- Takes current from the plus end of an AA cell to a lead on the other side of a plastic floor.
- Datum: the cell's axis, on the floor's inner face.
- Cell: a 5.1 mm nub presses on the contact with 4 N.
- Floor: 1.6 mm thick. A slot, 3.2 mm wide, runs through it from y 5.5 to 6.7.
- A peg, 1.88 mm across and 1.1 mm high, stands at y −5.2.
- Shoulders, 1 mm high, stand 4.3 mm to each side of the axis. The contact must lie at least 0.5 mm below their tops.
- A circuit board covers the far side, 4.8 mm from the floor.
- Current: 1.2 A running, 2.9 A at most. The lead is soldered.
- Indoors; the contact must not tarnish.
- 50,000 a year.

This is a flat contact with one bent tab, so it is stamped from strip. Brass C260 bends well, conducts and takes solder; a nickel plating keeps the contact face clean.

The strip is 0.4 mm thick, which leaves it 0.6 mm below the shoulders. The pad is 8.2 mm wide, to fit between them with 0.2 mm on each side. It is 11.4 mm long because it must reach from the nub to the peg. The 2 mm hole for the peg lies clear of the nub and keeps 1.1 mm of metal to the pad's end.

The tab is 3 mm wide, so 2.9 A make 2.9 / 1.2 = 2.4 A/mm². It bends up with an inner radius of 0.4 mm, the strip's thickness, at a place where the slot leaves room for the curve. It stands 3 mm out of the floor's far side: enough to solder a lead to, and 1.8 mm short of the board.

The model, in build123d:

```python
"""Plus terminal."""

from functools import cache
from build123d import *

STRIP = 0.4
CONTACT_WIDTH = 8.2
SPRING_PEG_D = 3.5
TAB_WIDTH, TAB_OFFSET, TAB_HEIGHT, TAB_RADIUS = 3, 6.2, 5, 0.4
PLUS_PEG, PLUS_PEG_D, PEG_PLAY = (0, -5.2), 1.88, 0.12
TERMINAL_LENGTH = {True: CONTACT_WIDTH, False: 11.4}  # minus and plus


@cache
def make_terminal(minus):
    """A contact whose solder tab stands up through the floor.

    On the cell's axis; Z = 0 is the face toward the cell, so the floor's inner face lies at Z = STRIP.
    """
    bend = TAB_OFFSET - STRIP / 2 - TAB_RADIUS
    with BuildPart() as piece:
        with BuildSketch():
            with Locations((0, CONTACT_WIDTH / 2)):
                RectangleRounded(CONTACT_WIDTH, TERMINAL_LENGTH[minus], 1, align=(Align.CENTER, Align.MAX))
            with Locations((0, bend / 2)):
                Rectangle(TAB_WIDTH, bend)
            with Locations((0, 0) if minus else PLUS_PEG):
                Circle(((SPRING_PEG_D if minus else PLUS_PEG_D) + PEG_PLAY) / 2, mode=Mode.SUBTRACT)
        extrude(amount=STRIP)
        with BuildSketch(Plane.YZ):
            with Locations((bend, STRIP + TAB_RADIUS)):
                Circle(STRIP + TAB_RADIUS)
                Circle(TAB_RADIUS, mode=Mode.SUBTRACT)
                Rectangle(2, 2, align=(Align.MIN, Align.MAX), mode=Mode.INTERSECT)
            with Locations((TAB_OFFSET, STRIP + TAB_RADIUS)):
                Rectangle(STRIP, TAB_HEIGHT - STRIP - TAB_RADIUS, align=(Align.CENTER, Align.MIN))
        extrude(amount=TAB_WIDTH / 2, both=True)
    return piece.part


result = make_terminal(False)
```
